Three motors in a robot's outer arm plug into the cable harness at one place, just ahead of the elbow motor. Datum: that motor's axis, x back, z = 0 on the flat plate below.

1. Fixing: M4 threads in the plate at x = -99, y = ±47.
2. Six sockets: one 25 x 24, two 14 x 19, three 9 x 13 (width x height), snapping into 2 mm sheet with 0.2 mm of play all round.
3. The elbow motor's leads leave at x = -60, z = 28: power at y = -13, encoder at y = 13. They are short and should run straight to their sockets. The other motors' leads come from the front.
4. A bridge above leaves 148 mm between its legs and 110 mm of height.
5. Hand force of plugging only; dry; 300 a year.

Leads arrive level from front and back, so the sockets need an upright sheet. One piece of 2 mm DC01, laser-cut and zinc-plated, gives the upright and two feet, both bent in one stroke.

All six sockets stand in one row at z = 28, the height of the elbow motor's outlets, with its two at y = -13 and 13, so those leads run straight. The other power and encoder sockets lie outward of them. The sheet is 144 mm wide for this row, which fits between the bridge's legs with 2 mm a side, and at least 4.6 mm of sheet stays between cut-outs. At 48 high the sheet has nearly 8 mm above the largest socket.

The feet are 18 wide and 18 long and point toward the elbow motor, each with a 4.5 hole 11 mm from the upright. The bends have an inner radius of 2, equal to the sheet.

The model, in OpenSCAD:

```openscad
// Connector strip. Axes as in the brief, but x = 0 on the upright's rear face, 110 mm ahead of the elbow motor's axis.

$fn = 96;
eps = 0.01;

CLEAR_M4 = 4.5;
FRAME_Z = 543;
FRAME_TOP = 119;
ELBOW_BOSS_H = 20;
BRACE_T = 8;
RACK_T = 2;
RACK_HALF = 72;
RACK_H = 48;
RACK_FOOT = 18;
RACK_FOOT_W = 18;
RACK_SCREW = [11, 47];

BIG_MOTOR_LENGTH = 132;  // 2 kW
OUTLET_Z = 9;
// Latched rectangular wire-to-wire connectors: [width, height]
BIG_POWER = [25, 24];    // 4 poles at 10 mm
SMALL_POWER = [14, 19];  // 6 poles at 5.7 mm
ENCODER_LINK = [9, 13];  // 8 poles at 3 mm
J2_FLANGE_T = 12;
Z_J2_MOTOR = FRAME_Z + ELBOW_BOSS_H + J2_FLANGE_T;
Z_J4_PLATE = FRAME_Z + FRAME_TOP + BRACE_T;
RACK_ROW = Z_J2_MOTOR + BIG_MOTOR_LENGTH - OUTLET_Z - Z_J4_PLATE;

// y of each encoder's connector; the power connector lies opposite
RACK_PLACES = [
    [13, BIG_POWER],     // J2
    [-35, SMALL_POWER],  // J3
    [59, SMALL_POWER],   // J4
];

CUT_PLAY = 0.2;  // round a connector in its cut-out

function arc(centre, r, from, to, steps = 24) =
    [for (i = [0:steps])
        let (a = from + (to - from) * i / steps)
        centre + r * [cos(a), sin(a)]];

// The section of a foot, x and z, with a bend of inner radius r.
module bent(t, r) {
    centre = [r, t + r];
    polygon(concat(
        [[0, 3 * t]],
        arc(centre, r, 180, 270),
        [[RACK_FOOT, t], [RACK_FOOT, 0]],
        arc(centre, r + t, 270, 180),
        [[-t, 3 * t]]
    ));
}

module link_cutout(link, at) {
    translate(at)
        square([link[0] + 2 * CUT_PLAY, link[1] + 2 * CUT_PLAY], center = true);
}

// The connector strip's upright, from where its feet's bends end: x across, y up from the brace plate.
module rack_web() {
    difference() {
        offset(r = 3) offset(delta = -3)
            translate([-RACK_HALF, 2 * RACK_T])
                square([2 * RACK_HALF, RACK_H - 2 * RACK_T]);
        for (place = RACK_PLACES) {
            link_cutout(place[1], [-place[0], RACK_ROW]);
            link_cutout(ENCODER_LINK, [place[0], RACK_ROW]);
        }
    }
}

module strip() {
    difference() {
        union() {
            translate([-RACK_T, 0, 0])
                rotate([90, 0, 90])
                    linear_extrude(RACK_T) rack_web();
            for (side = [1, -1])
                translate([0, side * RACK_SCREW[1], 0])
                    rotate([90, 0, 0])
                        linear_extrude(RACK_FOOT_W, center = true) bent(RACK_T, RACK_T);
        }
        // feet
        for (side = [1, -1])
            translate([RACK_SCREW[0], side * RACK_SCREW[1], -eps])
                cylinder(d = CLEAR_M4, h = RACK_T + 2 * eps);
    }
}

strip();
```
